The bar that strikes the mouse in a snap trap is bare 2 mm wire, and this cover spreads its blow and its clamp of about 6 N over a wider, softer surface. In the shut trap the cover lies on the ABS pedal, pressed down with about 3.4 N, for as long as the trap is stored. Measured from the bar's middle, the wire is straight for 16.9 mm each way before it bends into the legs, and it carries a weld bead 2.8 mm across and 3 mm long at the middle; the cover goes on over a wire end before welding and is drawn over the bead afterwards, by hand. It must stay in place without glue through 500 firings and rinsing, and 500,000 are needed a year at very low cost.

A length of soft extruded tube does all of this for the price of a cut. I take a soft styrene-based TPE (SEBS), in a grade that its maker passes for lasting contact with ABS; it stretches over the bead and closes on the wire again. Plasticised PVC would stretch as well, but its plasticiser creeps into the ABS pedal on which the cover lies, and can soften and crack it.

The bore is 2 mm, to fit the wire, and the outside is 5 mm, so there is 1.5 mm of soft wall between wire and mouse. Over the bead the tube is stretched to a 2.8 mm bore and swells to 5.6 mm, easing back to 5 mm over 2 mm on each side. This bulge is not moulded in; it forms when the tube is drawn into place.

The length is 33 mm. That fills the straight part of the bar to within about 0.4 mm of each bend, so the bends keep it from sliding onto the legs, and the bead grips it in the middle.

The model, in OpenSCAD:

```openscad
// Sleeve. A plain tube, which bulges where it is stretched over the striker's weld.

$fn = 96;

wire_d = 2;
weld_d = 2.8;
weld_l = 3;
sleeve_d = 5;
sleeve_l = 33;
bulge_d = 5.6;
bulge_ramp = 2;

crest = weld_l / 2;
foot = crest + bulge_ramp;

module sleeve() {
    rotate_extrude()
        polygon([
            [sleeve_d / 2, -sleeve_l / 2], [sleeve_d / 2, -foot], [bulge_d / 2, -crest],
            [bulge_d / 2, crest], [sleeve_d / 2, foot], [sleeve_d / 2, sleeve_l / 2],
            [wire_d / 2, sleeve_l / 2], [wire_d / 2, foot], [weld_d / 2, crest],
            [weld_d / 2, -crest], [wire_d / 2, -foot], [wire_d / 2, -sleeve_l / 2],
        ]);
}

sleeve();
```
